This part carries the front caster of a 96 kg floor robot. Datum: the swivel axis, x rearward, z from the floor.

- Caster flange: 92 x 64 mm, top at z 105, four M8 holes on 73 x 45.
- Two steel rails, 4 mm thick, stand on edge at y ±66 to ±70 with their tops at z 105.
- A 3 mm steel bulkhead stands across at x 87.
- Two vertical guide pins with M8 ends rise from the part at (13, ±76).
- The bumper's frame is fixed from below at (75, ±192) with M6.
- A driver for M4 screws must pass upward at (−27, ±48).

The caster pushes up with 420 N in hard braking. The bumper frame pushes rearward with up to 290 N. There is no access for nuts from above. Indoor use, wet cleaning. We need 1,500 a year.

The threads set the thickness. With no room for nuts, the caster screws and guide pins need tapped holes, and 8 mm gives M8 one diameter of thread. Strength follows easily: 420 N midway between rails 132 mm apart gives 13.9 N m, and a section 137 mm long has 1,461 mm³, so the stress is under 10 MPa.

I cut it flat on the laser from S235, which welds to the rails and the bulkhead. Two tabs enter slots in the bulkhead and locate it. The plate lies on both rails, and two arms 24 mm wide run out along the bulkhead to the frame's screws, so a knock goes straight into the wall behind. Two 12 mm holes let the driver through. The free lower edges are broken on the mill because hands reach them from below, and powder coat follows welding.

The model, in build123d:

```python
"""Caster bracket. Its two arms carry the bumper's frame; a driver reaches the front panel's screws through it.
The origin lies on the floor under the drive axle, 375 behind the caster's swivel axis, which is at x = -375 here."""

from build123d import *

LEFT, RIGHT = -1, 1
SIDES = (LEFT, RIGHT)
PANEL_LUGS = [(-402, -48), (-402, 48)]
PLATE = 3
LUG = 8
BULKHEAD_X = -288
TAB = 24
TAB_SHORT = 0.3
CASTER_TABS = (-32, 32)
FRAME_STRUT = (180, 205)
FRAME_SCREW = (-300, 192)
CASTER_X = -375
CASTER_TOP = 105
CASTER_HOLES = (73, 45)
BRUSH_X = -362
GUIDE_Y = 76


def pattern(x, y, across_x, across_y):
    return [(x + i * across_x / 2, y + k * across_y / 2) for i in (-1, 1) for k in (-1, 1)]


def holes(points, d):
    with Locations([tuple(p)[:2] for p in points]):
        Circle(d / 2, mode=Mode.SUBTRACT)


def tabs(middles, edge, thick, length=TAB, upright=False):
    """Tabs on a level or upright edge of a sketch, for slots in a plate that is so thick."""
    reach = 2 * (thick - TAB_SHORT)
    with Locations([(edge, m) if upright else (m, edge) for m in middles]):
        Rectangle(*((reach, length) if upright else (length, reach)))


def rounded(corners, radius):
    """A face from its corners, all rounded."""
    face = Face(Wire.make_polygon([Vector(*p) for p in corners]))
    face = face if face.normal_at().Z > 0 else Face(Wire.make_polygon([Vector(*p) for p in corners[::-1]]))
    return face.fillet_2d(radius, face.vertices())


def paired(points):
    """Places of the right side, on both sides."""
    return [(x, s * y) for s in SIDES for x, y in points]


def guide_places():
    return paired([(BRUSH_X, GUIDE_Y)])


def caster_screws():
    return pattern(CASTER_X, 0, *CASTER_HOLES)


arm = 2 * FRAME_SCREW[0] - BULKHEAD_X
half = [(CASTER_X - 50, GUIDE_Y), (BRUSH_X - 16, GUIDE_Y + 16), (arm, GUIDE_Y + 16), (arm, FRAME_STRUT[1]), (BULKHEAD_X, FRAME_STRUT[1])]
with BuildPart() as bracket:
    with BuildSketch(Plane.XY.offset(CASTER_TOP)):
        add(rounded(half + [(x, -y) for x, y in half[::-1]], 4))
        tabs(CASTER_TABS, BULKHEAD_X, PLATE, upright=True)
        holes(caster_screws() + guide_places(), 8)
        holes(paired([FRAME_SCREW]), 6)
        holes(PANEL_LUGS, 12)
    extrude(amount=LUG)

result = bracket.part
```
